A collector opens a dollhouse cupboard by a tiny handle between two fingernails. It is fixed in a hole of 1.5 mm, drilled through a painted wooden door 3 mm thick. A thin panel glued to the door's rear partly covers the hole, so nothing may come through. The door's free edge and a pierced ornament are each about 3 mm from the hole's axis, and the handle's foot must stay between them. It should hide the rim of the hole, look like bright turned metal in rococo style, and survive a straight pull of 10 N. The shop makes 200 cabinets a year, with one handle on each.

A round profile this small is a lathe job: turned from brass bar, tumbled to take off sharp edges, and nickel plated for the bright look.

The foot is a disc of 4.8 mm, which covers the hole and stays inside the 3 mm on either side. Above it a cove, a boss and a neck lead to a ball of 2 mm, 4.1 mm from the door at its tip. The neck is about 1.25 mm thick, so nails can grip behind the ball. At 10 N it sees about 8 MPa, which is little for brass.

The shank is 1.45 mm in diameter, which leaves a film of glue in the hole, and 2.5 mm long, so it ends 0.5 mm before the panel. The pull loads its glue with 10 / (3.14 x 1.45 x 2.5) = 0.9 MPa, and the disc adds more area.

The model, in CadQuery:

```python
"""Knob."""

import math

import cadquery as cq

KNOB_HOLE = 1.5
ROSE_D, ROSE_T, KNOB_H = 4.8, 0.5, 4.1
KNOB_ARCS = [(1, -130), (0.6, 90), (0.8, -40), (0.6, 70)]   # radius and turn: ball, neck, boss, cove
SHANK_D, SHANK_L = KNOB_HOLE - 0.05, 2.5


def along_arc(at, heading, radius, turn):
    """The point reached from at, after turning by turn degrees on an arc."""
    chord = 2 * radius * math.sin(math.radians(abs(turn) / 2))
    direction = math.radians(heading + turn / 2)
    return (at[0] + chord * math.cos(direction), at[1] + chord * math.sin(direction))


def knob_contour():
    """Radius and height, from the tip of the ball to the rim of the rose."""
    at, heading = (0, KNOB_H), 0
    contour = cq.Workplane("XZ").moveTo(*at)
    for radius, turn in KNOB_ARCS:
        middle = along_arc(at, heading, radius, turn / 2)
        at = along_arc(at, heading, radius, turn)
        contour = contour.threePointArc(middle, at)
        heading += turn
    return contour.lineTo(ROSE_D / 2, ROSE_T)


result = (
    knob_contour()
    .lineTo(ROSE_D / 2, 0)
    .lineTo(SHANK_D / 2, 0)
    .lineTo(SHANK_D / 2, -SHANK_L)
    .lineTo(0, -SHANK_L)
    .close()
    .revolve(360, (0, 0, 0), (0, 1, 0))
)
```
